Dust on a code disc gives false counts. This cover closes the space round the disc; the encoder's own circuit board is the floor. Zero is the board's rear face on the shaft's axis, y up.

- Board: 26.8 mm wide, y = -19.9 to 24.7, corner radius 5 mm.
- Inside turn the disc, 22 mm across, and a shaft end that reaches 7.5 mm.
- A cable socket 11.9 mm wide and 4.9 mm high stands on the board, centred on x = 0. It runs from y = 17.6 to 25.3, past the board's upper edge.
- Threads for M2.5 screws lie under the board at radius 16.25 mm, at 120 and 300 degrees. Two more screw heads, 5 x 2.1 mm, sit on the board at 60 and 240 degrees.
- A steel guard outside is 28 mm wide inside, with its back at 13.5 mm. Screw heads 2.1 mm high must fit under it.
- Dry room, warm motor.
- 10,000 a year.

A closed shell with screw columns and a notch is simplest as one moulding. PBT with 30% glass stays stiff on a warm motor. The mould parts at the rim, and the walls have 2 degrees of draft.

The rim follows the board's outline 0.2 mm inside its edge. Walls are 1.2 mm. The ceiling lies at 8.3 mm, which leaves 0.8 mm over the shaft's end. The top is at 9.5 mm, so a screw head ends at 11.6 mm, 1.9 mm short of the guard.

Two columns stand level with the rim and carry the screws' force straight to the board, so the ceiling isn't bent. They stay more than 2 mm clear of the disc.

The socket itself fills the notch in the upper wall. The gap is 0.1 mm above it. At its sides it grows from 0.1 mm to under 0.4 mm at the board, because the notch needs draft.

The model, in FreeCAD:

```python
"""Encoder dust cover. Here z counts from the motor's mounting face: the board's rear face, zero in the brief, is at z = 115.5."""

import math
import FreeCAD as App
import Part
from FreeCAD import Vector

HOUSING_REAR = 111.5
BOSS_DRAFT = 3
SCREW_CLEAR = 2.9
SHAFT_END = 123
ENCODER_R = 16.25
COVER_POSTS = (120, 300)
POST_H = 3
ENCODER_BOARD_W, ENCODER_BOARD_LOW, ENCODER_BOARD_TOP, ENCODER_BOARD_T = 26.8, -19.9, 24.7, 1
ENCODER_BOARD_Z = HOUSING_REAR + POST_H
ENCODER_BOARD_FACE = ENCODER_BOARD_Z + ENCODER_BOARD_T
DUST_WALL, DUST_MARGIN, DUST_DRAFT, DUST_GAP = 1.2, 0.2, 2, 0.1
DUST_TOP = SHAFT_END + 2
ENCODER_SOCKET_W, ENCODER_SOCKET_H = 11.9, 4.9


def tan(degrees):
    return math.tan(math.radians(degrees))


def polar(radius, degrees):
    return radius * math.cos(math.radians(degrees)), radius * math.sin(math.radians(degrees))


def circle_of(radius, angles, z=0):
    """Places on a circle, each turned so that its x points outward."""
    return [App.Placement(Vector(*polar(radius, a), z), App.Rotation(Vector(0, 0, 1), a)) for a in angles]


def placed(body, places):
    return [body.transformed(place.toMatrix()) for place in places]


def encoder_outline(margin, z):
    # The corner centres stay put, whatever the margin
    x, low, top = ENCODER_BOARD_W / 2 - 5, ENCODER_BOARD_LOW + 5, ENCODER_BOARD_TOP - 5
    corners = ((x, top, 0), (-x, top, 90), (-x, low, 180), (x, low, 270))
    arcs = [Part.makeCircle(5 + margin, Vector(cx, cy, z), Vector(0, 0, 1), a, a + 90) for cx, cy, a in corners]
    edges = []
    for i, arc in enumerate(arcs):
        edges += [Part.makeLine(arcs[i - 1].Vertexes[-1].Point, arc.Vertexes[0].Point), arc]
    return Part.Wire(edges)


DUST_RIM = ENCODER_BOARD_FACE


def dust_shell(margin, top, radius):
    """Drafted block from the rim up to top, with its upper edges rounded."""
    inset = (top - DUST_RIM) * tan(DUST_DRAFT)
    shell = Part.makeLoft([encoder_outline(margin, DUST_RIM), encoder_outline(margin - inset, top)], True, True)
    return shell.makeFillet(radius, [e for e in shell.Edges if e.CenterOfMass.z > top - 0.01])


ceiling, notch = DUST_TOP - DUST_WALL, ENCODER_SOCKET_H + DUST_GAP
room = dust_shell(-DUST_MARGIN - DUST_WALL, ceiling, 0.5)
cover = dust_shell(-DUST_MARGIN, DUST_TOP, DUST_WALL + 0.5).cut(room)

# Two columns, level with the rim, stand on the board and take the screws
bore = SCREW_CLEAR / 2
column = Part.makeCone(bore + 1.1, bore + 1.25, ceiling - ENCODER_BOARD_FACE, Vector(0, 0, ENCODER_BOARD_FACE))
column = column.fuse(Part.makeCylinder(bore + 1.7, 0.3, Vector(0, 0, ceiling))).removeSplitter()
column = column.makeFillet(0.4, [e for e in column.Edges
                                 if isinstance(e.Curve, Part.Circle) and abs(e.Curve.Radius - bore - 1.25) < 0.01])
cover = cover.multiFuse(placed(column, circle_of(ENCODER_R, COVER_POSTS))).removeSplitter()
hole = Part.makeCone(bore + 0.15, bore, DUST_TOP - ENCODER_BOARD_FACE, Vector(0, 0, ENCODER_BOARD_FACE))
for cutter in placed(hole, circle_of(ENCODER_R, COVER_POSTS)):
    cover = cover.cut(cutter)

# notch that the socket fills
half_top = ENCODER_SOCKET_W / 2 + DUST_GAP
half_rim = half_top + notch * tan(BOSS_DRAFT)
profile = Part.makePolygon([Vector(x, ENCODER_BOARD_TOP, z) for x, z in (
    (-half_rim, DUST_RIM), (half_rim, DUST_RIM), (half_top, DUST_RIM + notch),
    (-half_top, DUST_RIM + notch), (-half_rim, DUST_RIM))])
cover = cover.cut(Part.Face(profile).extrude(Vector(0, -3, 0)))

result = cover.removeSplitter()
Part.show(result)
```
